Under a router's table, rows of seats lie lengthwise on six cross tubes and give the table panels a level face and threads to pull down on. Taking the table's front edge as zero, one piece serves the front half of a row: its cross tubes are 100 mm wide with centres at 80, 576 and 1072 mm, its M6 panel screws stand at 125, 335, 545, 755, 1005 and 1215 mm and reach 7 mm below the panel, and it meets its twin from the rear half at 1320 mm. The panels are 30 mm laminate, meet at 880 mm, and put up to 500 N on a row between two tubes; up to 15 mm of height is free for the seat, and 1200 pieces are needed a year.

What matters here is a flat, level face and sound threads. The panels bridge most gaps themselves, but at 880 mm the bar has to tie two panel ends together. I use S235 flat bar, 60 × 10 mm once faced, sawn to 1300 mm. It is welded to the cross tubes first and then faced and tapped, because welding would pull a finished face out of line.

At four of the six holes, ten millimetres lets the M6 threads go right through and the tap run out freely. The holes at 125 and 545 mm stand over a cross tube, which would stop the tap: drill these to full diameter only as deep as the bar, and finish them with a bottoming tap. Its lead takes 2 mm at most, which leaves 8 mm of full thread, so the screw's 7 mm all engages at every hole. If the bar had to carry 500 N alone across the 396 mm between tubes, simply supported, it would see 55 MPa at a screw hole, well within S235, and sag 0.6 mm.

The length starts 20 mm behind the table's edge and ends at the joint. The last 198 mm hangs past the third tube; there the panel above spans the joint and carries the load. The six holes are spaced so that the same bar, turned end for end, serves the rear half.

The model, in CadQuery:

```python
"""Table bearer. x runs toward the table's rear from the bar's middle, which lies 670 mm behind the table's front edge."""

import cadquery as cq


def row(count, pitch, middle=0):
    return [middle + (k - (count - 1) / 2) * pitch for k in range(count)]


PANEL_L = 880
TABLE_L = 3 * PANEL_L
TABLE_Y = TABLE_L / 2
PANEL_YS = row(3, PANEL_L, TABLE_Y)
BEARER = (60, 10)
PANEL_SCREW_YS = row(4, 210)
BEARER_L = 1300  # two lengths, butted
BEARER_HOLES = [(p + y - TABLE_Y + BEARER_L / 2, 0) for p in PANEL_YS for y in PANEL_SCREW_YS if p + y < TABLE_Y]


def make_table_bearer():
    """A flat bar along x with its working face on z = 0; threads are plain, at their major diameter."""
    width, thickness = BEARER
    return (
        cq.Workplane("XY")
        .rect(BEARER_L, width)
        .extrude(-thickness)
        .faces(">Z")
        .workplane(origin=(0, 0, 0))
        .pushPoints(BEARER_HOLES)
        .hole(6)
    )


result = make_table_bearer()
```
